- Closes the low gap at the rear of a soldering-tip cleaner, beneath a drawer that pulls out over it, and anchors that end of the box.
- The box is a tube with 46 mm clear width. Its floor is 2 thick, top of floor at z 2.
- The drawer's underside slides at z 15 and must not rub.
- An M3 countersunk screw, 12 long, comes up on the centre line, 4 from the box's rear end. It passes a 3 mm foot plate and the box's floor first.
- A 4 mm air hose enters at 12 left of centre, z 9.
- Hot solder crumbs and brass dust fall nearby.

One screw from below has to hold foot, box and this piece together, so it must be thick enough to take a thread upright. An 8 mm block puts the M3 in the middle of its thickness, 4 mm from the box's end. After foot and floor, 7 mm of screw is left to engage, and the thread is 9.5 mm deep.

The block is 45.6 mm wide, 0.2 mm clear at each side, and ends at z 14.7, so the drawer passes 0.3 mm above it. A 5 mm hole lets the hose through without squeezing it.

It is milled from 6061, tumbled and powder-coated black. The coat has to be kept out of the thread and masked off the sides, top and underside. Powder lies up to 0.1 mm thick on a face: on this piece and on the box's walls, which are coated black too, it would use up the 0.2 mm at each side, and on top and underside together it would take 0.2 of the 0.3 mm under the drawer.

CAD program (build123d, mm):

```python
"""Cleaner back."""

import math
from build123d import *

BACK = (0, 1, 0)
UP = (0, 0, 1)
PITCH = {3: 0.5, 4: 0.7, 5: 0.8, 8: 1.25, 12: 1}  # ISO metric; M12 is fine
DRILL_POINT = 0.3  # of the diameter
REAM_STOCK, REAM_RUN_OUT = 0.2, 0.5
CLEANER_SIZE = (50, 140, 75)
CLEANER_WALL = 2
MOUTH = (30, 54, 14)
DUCT_TOP = 15
CLEANER_END_T = 8
HOSE_AT = (-12, 9)
STAND_X = -10
STAND_Z = 41


def about(size, middle=0):
    return (middle - size / 2, middle + size / 2)


def facing(point, way):
    """A place at point whose z runs along way."""
    return Plane(origin=tuple(point), z_dir=tuple(way)).location


def outline(corners):
    """A face through corners (u, v), or (u, v, radius) where one is rounded."""
    spots, pieces = [Vector(*c[:2]) for c in corners], []
    for k, (p, corner) in enumerate(zip(spots, corners)):
        radius = corner[2] if len(corner) > 2 else 0
        if radius:
            a, b = (spots[k - 1] - p).normalized(), (spots[(k + 1) % len(spots)] - p).normalized()
            half = math.acos(a.dot(b)) / 2
            pieces.append((p + a * (radius / math.tan(half)), p + (a + b).normalized() * (radius / math.sin(half) - radius), p + b * (radius / math.tan(half))))
        else:
            pieces.append((p,))
    edges = [Edge.make_three_point_arc(*piece) for piece in pieces if len(piece) == 3]
    edges += [Edge.make_line(a[-1], b[0]) for a, b in zip(pieces, pieces[1:] + pieces[:1]) if (a[-1] - b[0]).length > 1e-6]
    face = Face(Wire(edges))
    return face if face.normal_at().Z > 0 else -face


def oblong(u, v, r=0):
    return [(u[0], v[0], r), (u[1], v[0], r), (u[1], v[1], r), (u[0], v[1], r)]


def prism(axis, corners, span, mode=Mode.ADD):
    """Extrudes an outline, in (y, z), (x, z) or (x, y), over span along X, Y or Z."""
    plane = {"X": Plane.YZ.offset(min(span)), "Y": Plane.XZ.offset(-max(span)), "Z": Plane.XY.offset(min(span))}[axis]
    with BuildSketch(plane) as sketch:
        add(outline(corners))
    extrude(sketch.sketch, amount=abs(span[1] - span[0]), dir=plane.z_dir, mode=mode)


def hole(spots, way, d, depth, blind=False, thread=0, thread_depth=0, seat=None, sink=0, ream=False):
    """Holes from spots along way: d to depth, with a thread, a counterbore (d, depth) or a countersink at the mouth."""
    steps = [(size, deep) for size, deep in (seat or (0, 0), (thread, thread_depth), (d, depth)) if size]
    steps += [(d - REAM_STOCK, depth + REAM_RUN_OUT)] * (ream and blind)
    profile, z = [(0, 0)], 0
    for size, deep in steps:
        if deep > z:
            profile += [(size / 2, z), (size / 2, deep)]
            z = deep
    if sink:
        profile[1:2] = [(sink / 2, 0), (profile[1][0], sink / 2 - profile[1][0])]
    profile.append((0, z + blind * DRILL_POINT * steps[-1][0]))
    tool = Solid.revolve(Face(Wire.make_polygon([(r, 0, z) for r, z in profile])), 360, Axis.Z)
    with Locations(*[facing(p, way) for p in spots]):
        add(tool, mode=Mode.SUBTRACT)


def tapped(spots, way, m, depth, blind=False):
    hole(spots, way, m - PITCH[m], depth + 2 * PITCH[m] * blind, blind, m, depth)


STAND_SCREWS = [(STAND_X + x, STAND_Z) for x in (-8, 8)]
front = False

w, _, h = CLEANER_SIZE
top = h - MOUTH[2] if front else DUCT_TOP - 0.3
with BuildPart() as part:
    prism("Y", oblong(about(w - 2 * CLEANER_WALL - 0.4), (CLEANER_WALL, top), 1), (0, CLEANER_END_T))
    hole([(HOSE_AT[0], 0, HOSE_AT[1])], BACK, 5, CLEANER_END_T)
    if front:
        tapped([(x, 0, z) for x, z in STAND_SCREWS], BACK, 3, CLEANER_END_T)
    tapped([(0, CLEANER_END_T / 2, CLEANER_WALL)], UP, 3, 9.5, True)

result = part.part
```
